A cam in a toy's chest moves a slider through two springs, and this piece is the link between cam and springs. Datum: the cam's axis and front face; depths forward.

The cam's groove is 3.3 mm wide and 2.6 mm deep, with its track at Z −10.5 at rest. The slider lies in front, with a slot 4.7 mm wide for a shank and rails 4.9 mm apart, whose tops stand at 6.7 mm. Springs lie at X ±6, axis at 4.3 mm, ends at Z −10.5 and 12.5. Grooves 2 mm wide, down to 1.3 mm, let something reach both ends. The cam's nose, 4.4 mm across, ends at 2.7 mm.

Chest ribs stand at 8.2 mm; from X ±8.55 outward, others come down to 6.9 mm. A lamp holder of 2.7 mm radius comes down to 6.5 mm at Z 18.

Travel is 8 mm down. The springs hold 18 N together, 35 N at most, and must be pushed either way and kept in. 200,000 a year.

Between the slider's rails and the chest's ribs there is 1.5 mm. A flat cover 1.2 mm thick and 16.3 mm wide fits there, 0.4 mm clear of the outer ribs on each side, keeps the springs in and carries everything else on its back.

The pin is 3 mm in the cam's groove and 4.4 mm where it passes the slider. At 35 N, 8 mm from the cover, its cored root sees 34 MPa, so I use nylon 6 with 30% glass, moulded.

Four prongs, 1.6 mm wide, reach past both ends of both springs, so the link works up and down. Each takes up to 17.5 N, 2.5 mm from its root. There it is 3 mm thick: 18 MPa. The cover has to take that moment on, 3.1 mm from the spring's axis to its middle. Beside the notch each upper prong has a strip only 3.65 mm wide and 1.2 mm thick: 62 MPa from bending and 4 MPa from the straight pull, together 66 MPa, the most in the piece, but well under the 100 MPa or so that this nylon bears when damp.

A single pin would let the piece twist. A keel joins it to a second round guide 12.5 mm higher, and both run between the rails. That guide stops short of the cam's nose.

A notch in the cover's upper edge, 9 mm wide, clears the lamp holder at the top of the stroke.

The part in FreeCAD (millimetres):

```python
"""Follower. The origin lies on the cam's axis, 21.1 mm behind the cam's front face; Y runs to the back, Z up."""

import math
import FreeCAD as App
import Part
from FreeCAD import Vector

RIB = 1.2
PIN_DRAFT = 0.6
GAP = 0.1  # round a piece that is trapped
PLAY = 0.3  # between mouldings that move
LEAD_IN = 0.5
STROKE = 8  # of the slider
CAM_Y = (-21.1, -18.5, -17.2)  # face, floor of the groove, back
SLIDER_Y = (-23.1, -21.3)  # its plate
RAIL = 1.4
RAIL_Y = -27.8
FOLLOWER_Y = (RAIL_Y - GAP - RIB, RAIL_Y - GAP)  # its cover over the springs
CAM_NOSE = SLIDER_Y[0] - 0.7
CAM_NOSE_D = 4.4
CAM_BASE_R = 10.5
FOLLOWER_D = 3
SAVER_X, SAVER_Z = 6, (-CAM_BASE_R, 12.5)
SAVER_SPRING = dict(wire=0.6, outer=4.6, active_coils=19, free_length=31.3, fitted_length=SAVER_Z[1] - SAVER_Z[0])
CHANNEL = (SAVER_SPRING["outer"] + PLAY) / 2  # half its width
PRONG_W, PRONG_L, PRONG_TIP = 1.6, 3, SLIDER_Y[0] + LEAD_IN


def slope(angle):
    return math.tan(math.radians(angle))


def outline(corners, y):
    """The wire through square corners (x, z, radius), which run anticlockwise."""
    arcs = []
    for before, (x, z, r), after in zip([corners[-1], *corners], corners, [*corners[1:], corners[0]]):
        corner = Vector(x, y, z)
        a = (Vector(before[0], y, before[1]) - corner).normalize()
        b = (Vector(after[0], y, after[1]) - corner).normalize()
        arcs.append((corner + a * r, corner + (a + b) * (r * (1 - math.sqrt(0.5))), corner + b * r))
    edges = []
    for arc, following in zip(arcs, [*arcs[1:], arcs[0]]):
        edges.append(Part.Arc(*arc).toShape())
        edges.append(Part.LineSegment(arc[2], following[0]).toShape())
    return Part.Wire(edges)


def symmetric(corners):
    return [*corners, *((-x, z, r) for x, z, r in reversed(corners))]


def oblong(x0, x1, z0, z1, radius=0.3):
    return [(x0, z0, radius), (x1, z0, radius), (x1, z1, radius), (x0, z1, radius)]


def turned(profile, x=0, z=0):
    """A profile of (radius, y), turned about the line along Y through x, z."""
    points = [Vector(x + r, y, z) for r, y in profile]
    face = Part.Face(Part.makePolygon([*points, points[0]]))
    return face.revolve(Vector(x, 0, z), Vector(0, 1, 0), 360)


def post(x, z, y0, y1, d, draft):
    """A round post of diameter d at y0, which narrows toward y1 by draft."""
    return Part.makeCone(d / 2, d / 2 - slope(draft) * (y1 - y0), y1 - y0, Vector(x, y0, z), Vector(0, 1, 0))


def make_follower():
    """Its pin runs in the cam, its keel between the slider's rails, and its prongs bear on both ends of the saver springs, which it covers."""
    front, back = FOLLOWER_Y
    low, high = SAVER_Z
    r, shank, end, keel = FOLLOWER_D / 2, CAM_NOSE_D / 2, CAM_Y[1] - 0.25, CAM_NOSE - 0.4
    side, heel = SAVER_X + CHANNEL - PLAY, high - STROKE - shank - PLAY

    cover = Part.Face(outline(symmetric([
        (side, low - PRONG_L - GAP, 1),
        (side, high + PRONG_L + GAP, 1),
        (SAVER_X - 1.5, high + PRONG_L + GAP, 0.6),
        (SAVER_X - 1.5, high - 2, 2),
    ]), front)).extrude(Vector(0, back - front, 0))

    pin = turned([
        (0, back),
        (shank, back),
        (shank - 0.07, SLIDER_Y[1] - GAP),
        (r, SLIDER_Y[1] - GAP),
        (r, end - 0.4),
        (r - 0.4, end),
        (0, end),
    ], 0, low)

    inset = slope(PIN_DRAFT) * (keel + GAP - back)
    rib = Part.makeLoft([
        outline(oblong(-RAIL / 2, RAIL / 2, low, heel), back),
        outline(oblong(-RAIL / 2 + inset, RAIL / 2 - inset, low + inset, heel - inset, 0.3 - inset), keel + GAP),
    ], True, True)
    parts = [pin, rib, post(0, heel, back, keel, CAM_NOSE_D, PIN_DRAFT)]

    for z, way in ((low, -1), (high, 1)):
        profile = [
            (back, z),
            (PRONG_TIP - LEAD_IN, z + way * 0.05),
            (PRONG_TIP, z + way * LEAD_IN),
            (PRONG_TIP, z + way * PRONG_L / 2),
            (back, z + way * PRONG_L),
            (back, z),
        ]
        for x in (-SAVER_X, SAVER_X):
            prong = Part.Face(Part.makePolygon([Vector(x - PRONG_W / 2, py, pz) for py, pz in profile]))
            parts.append(prong.extrude(Vector(PRONG_W, 0, 0)))

    follower = cover.multiFuse(parts)
    follower = follower.cut(post(0, low, front, SLIDER_Y[0], 1.8, 1))
    follower = follower.cut(post(0, heel, front, keel - RIB, 2, 1))
    return follower.removeSplitter()


result = make_follower()
Part.show(result)
```
